In a variable pump, this piece passes the servo piston's push to the swash plate. Its datum is the servo axis.

- The servo piston passes through it and has an M24 x 1.5 thread, with a 38 mm shoulder on one side.
- Below, it works in the swash arm's bush: 21 mm bore, centred on a point 33 mm under the axis. The arm tilts 16 degrees, when the bush reaches 5.7 mm beyond that point; the arm itself then rises to 19 mm under the axis.
- A lever's fork, 6 mm thick, runs 24 mm to one side and needs a 6 mm pin, 8 mm above the axis, to follow.
- Room: 21 mm above the axis, 23 mm to the plain side, 28 mm along the axis.
- Worst load, with the plate jammed: 26 kN along the axis, at the ball.
- 2,400 a year, in oil.

The 26 kN acts 33 mm off the servo axis, so the neck above the ball decides the design. It cannot be much thicker than 16 mm: at 16 degrees that leaves half a millimetre to the bush's mouth. Just above, it flares at R12 into the body. The worst section lies about 11.5 mm from the ball's centre and sees some 655 MPa if the plate jams. That calls for 31CrMoV9, which nitriding also makes hard enough for the ball.

The piece is machined from sawn flat bar. The body is 40 × 22 × 34 mm with 4 mm chamfers. The M24 thread is tapped through the full 22 mm, with 5 mm of steel above and below.

At 40 mm wide, the body's side stands 1 mm from the lever's fork. A hole there, 7 mm deep, takes the follower pin as a press fit. The ball is 20.96 mm, 0.04 under its bush.

The part in build123d (millimetres):

```python
"""Tilting pin."""

from math import radians, sqrt, tan
from typing import NamedTuple
from build123d import *

X = Vector(1, 0, 0)
Y = Vector(0, 1, 0)
PLAY = 0.04
LIGHT_PRESS = 0.012
LEAD_SLOPE = tan(radians(30))
M24_FINE = (24, 1.5)
TILT_BALL_R = 10.5
TILT_NECK_R = 8
TILT_BALL_Z = 81
SERVO_Z = 114
TILT_PIN_W, TILT_PIN_T, TILT_PIN_H, TILT_PIN_CORNER, FEEDBACK_Z = 40, 22, 34, 4, 122


class Bore(NamedTuple):
    """A round hole from its mouth. kind: drill, flat (square floor), fit (H7), tap, lead (a cone), oil (gun-drilled) or deep (gun-drilled, H7)."""
    at: Vector
    along: Vector
    d: float
    depth: float
    kind: str = "drill"
    pitch: float = 0


def hole(at, along, d, depth, kind="drill"):
    return [Bore(Vector(at), along, d, depth, kind)]


def tapped(at, along, thread, depth, drilled=None):
    d, pitch = thread
    return hole(at, along, round(d - pitch, 1) if d < 14 else int(2 * (d - pitch)) / 2, drilled or depth + 3 * pitch) + [Bore(Vector(at), along, d, depth, "tap", pitch)]


def dowelled(at, along, d, depth):
    return hole(at, along, d - LIGHT_PRESS, depth, "fit")


def leg(hypotenuse, side):
    return sqrt(hypotenuse**2 - side**2)


def drill(bores):
    add([Solid.make_cone(b.d / 2 + b.depth * LEAD_SLOPE, b.d / 2 - LEAD_SLOPE, b.depth + 1, Plane(b.at, z_dir=b.along)) if b.kind == "lead"
         else Solid.make_cylinder(b.d / 2, b.depth + 3, Plane(b.at - 3 * b.along, z_dir=b.along)) for b in bores], mode=Mode.SUBTRACT)


def outline(points):
    """A face through points; a third number is the radius of the arc to that point, clockwise if positive."""
    with BuildSketch(mode=Mode.PRIVATE) as sketch:
        with BuildLine():
            for a, b in zip(points, [*points[1:], points[0]]):
                RadiusArc(a[:2], b[:2], b[2]) if len(b) == 3 else Line(a[:2], b)
        make_face()
    face = sketch.face()
    return face if face.normal_at().Z > 0 else -face


def turned(points):
    revolve(Plane.XZ * outline(points), Axis.Z)


TILT_BALL, TILT_R = TILT_BALL_Z - SERVO_Z, TILT_BALL_R - PLAY / 2
TILT_PIN = [(leg(TILT_R, 7), TILT_BALL - 7), (TILT_R, TILT_BALL, -TILT_R), (TILT_NECK_R, TILT_BALL + leg(TILT_R, TILT_NECK_R), -TILT_R),
            (TILT_NECK_R, TILT_BALL + 9), (10.5, -TILT_PIN_H / 2, 12)]
TILT_PIN_HOLES = tapped((0, -TILT_PIN_T / 2, 0), Y, M24_FINE, TILT_PIN_T + 3) + dowelled((TILT_PIN_W / 2, 0, FEEDBACK_Z - SERVO_Z), -X, 6, 7)

with BuildPart() as pin:
    Box(TILT_PIN_W, TILT_PIN_T, TILT_PIN_H)
    chamfer(pin.edges().filter_by(Axis.Y), TILT_PIN_CORNER)
    turned([(0, TILT_PIN[0][1]), *TILT_PIN, (0, TILT_PIN[-1][1])])
    drill(TILT_PIN_HOLES)

result = pin.part
```
